Seal wanted between a servo motor's rear bracket and its encoder cover.

- The two faces are held 0.8 mm apart by round pads on the cover, 5.8 mm across, at its four screws: (21.3, 34.6) mm from the shaft's axis and its quarter turns.
- Both parts follow a shared outline 79 mm across flats. At the joint the cover's edge is set back 0.1 mm from it, and the bracket's 0.5 mm. Along the flats the cover presses with a rim 2.2 mm wide. The outline has two lobes of 4 mm radius at each corner, centred at (35.5, 21.8), (21.8, 35.5) and their quarter turns, with a flute of 10 mm radius between them.
- In the first set of lobes the bracket is notched for screw heads, so there is nothing to seal on.
- Inside, an encoder base 66 mm across must stay free to turn during adjustment.
- Oil mist, dust and splashes, at up to 95 °C.
- It should not show outside the joint. 20,000 a year.

With flat faces and a fixed gap, a flat gasket is enough. I cut it on a steel-rule die from 1 mm nitrile, which stands oil mist. In a 0.8 mm gap it is squeezed by a fifth, and the pads keep the screws from crushing it further.

The outside follows the shared outline, set back 0.8 mm. At 0.4 mm the rubber would stand 0.1 mm past the bracket's edge as laid, and about 0.3 mm when squeezed, so it would show. At 0.8 mm the cover's rim squeezes a strip 1.5 mm wide, which spreads about 0.2 mm to each side and stays inside both edges. At all eight lobes the outline is cut away. At the four with pads, a round cut of 4.3 mm radius clears the pads by over 0.3 mm, so no rubber gets under them and lifts the cover. The seal therefore runs inside every screw.

The notches need a cut of their own. Each runs straight out from its round corner, so a round cut like that at the pads would leave a tip of rubber over the notch on both sides, up to 1.8 mm long, which would show. At these four lobes the die cuts at 4.5 mm from the lobe's centre, and from the ends of that round straight out to the flat and to the flute. The cover still squeezes a strip at least 1 mm wide, which spreads about 0.15 mm and stops short of the notch's edge, 0.2 mm away.

The bore is 67 mm, 0.5 mm clear of the encoder base all round. That leaves a band 5.2 mm wide along the flats, stiff enough to lay on by hand.

CAD program (CadQuery, mm):

```python
"""Cover gasket."""

from math import atan2, cos, sin, sqrt
import cadquery as cq

BODY, LOBE_R, LOBE_SIDE, FLUTE_R = 79, 4, 21.8, 10
LOBE_OUT = BODY / 2 - LOBE_R
TIE_HOLES = [(LOBE_OUT, LOBE_SIDE), (-LOBE_SIDE, LOBE_OUT), (-LOBE_OUT, -LOBE_SIDE), (LOBE_SIDE, -LOBE_OUT)]
FREE_LOBES = [(y, x) for x, y in TIE_HOLES]
COVER_GASKET_T = 1
COVER_GASKET_BORE = 67


def flute_centre():
    return (LOBE_OUT + LOBE_SIDE) / 2 + sqrt(((FLUTE_R + LOBE_R) ** 2 - (LOBE_OUT - LOBE_SIDE) ** 2 / 2) / 2)


def body_outline(inset=0):
    """The outline that bracket and cover follow, set back by the inset."""
    flute, half, r = flute_centre(), BODY / 2 - inset, LOBE_R - inset
    angle = atan2(flute - LOBE_SIDE, flute - LOBE_OUT)
    x, y = LOBE_OUT + r * cos(angle), LOBE_SIDE + r * sin(angle)
    mid_x, mid_y = LOBE_OUT + r * cos(angle / 2), LOBE_SIDE + r * sin(angle / 2)
    flute_mid = flute - (FLUTE_R + inset) / sqrt(2)
    corner = [
        (half, LOBE_SIDE),
        (mid_x, mid_y),
        (x, y),
        (flute_mid, flute_mid),
        (y, x),
        (mid_y, mid_x),
        (LOBE_SIDE, half),
    ]
    outline = cq.Workplane("XY").moveTo(half, -LOBE_SIDE)
    for _ in range(4):
        outline = (
            outline.lineTo(*corner[0])
            .threePointArc(corner[1], corner[2])
            .threePointArc(corner[3], corner[4])
            .threePointArc(corner[5], corner[6])
        )
        corner = [(-py, px) for px, py in corner]
    return outline.close()


COVER_INSET = 0.1
NOTCH_CUT_R = 4.5  # 0.2 clear of the bracket's notches

thickness = COVER_GASKET_T

lobe_cuts = cq.Workplane("XY").pushPoints(FREE_LOBES).circle(LOBE_R + 0.3).extrude(thickness)

# round the lobe's centre, then straight out, as the bracket's notches run
notch_x, notch_y = LOBE_OUT + NOTCH_CUT_R, LOBE_SIDE + NOTCH_CUT_R
notches = (
    cq.Workplane("XY")
    .pushPoints([(notch_x, notch_y), (-notch_y, notch_x), (-notch_x, -notch_y), (notch_y, -notch_x)])
    .rect(4 * NOTCH_CUT_R, 4 * NOTCH_CUT_R)
    .extrude(thickness)
    .edges("|Z")
    .fillet(NOTCH_CUT_R)
)

result = (
    body_outline(COVER_INSET + 0.7)  # squeezed, it stays inside the bracket's edge
    .extrude(thickness)
    .cut(lobe_cuts)
    .cut(notches)
    .faces(">Z")
    .workplane(origin=(0, 0, 0))
    .hole(COVER_GASKET_BORE)
)
```
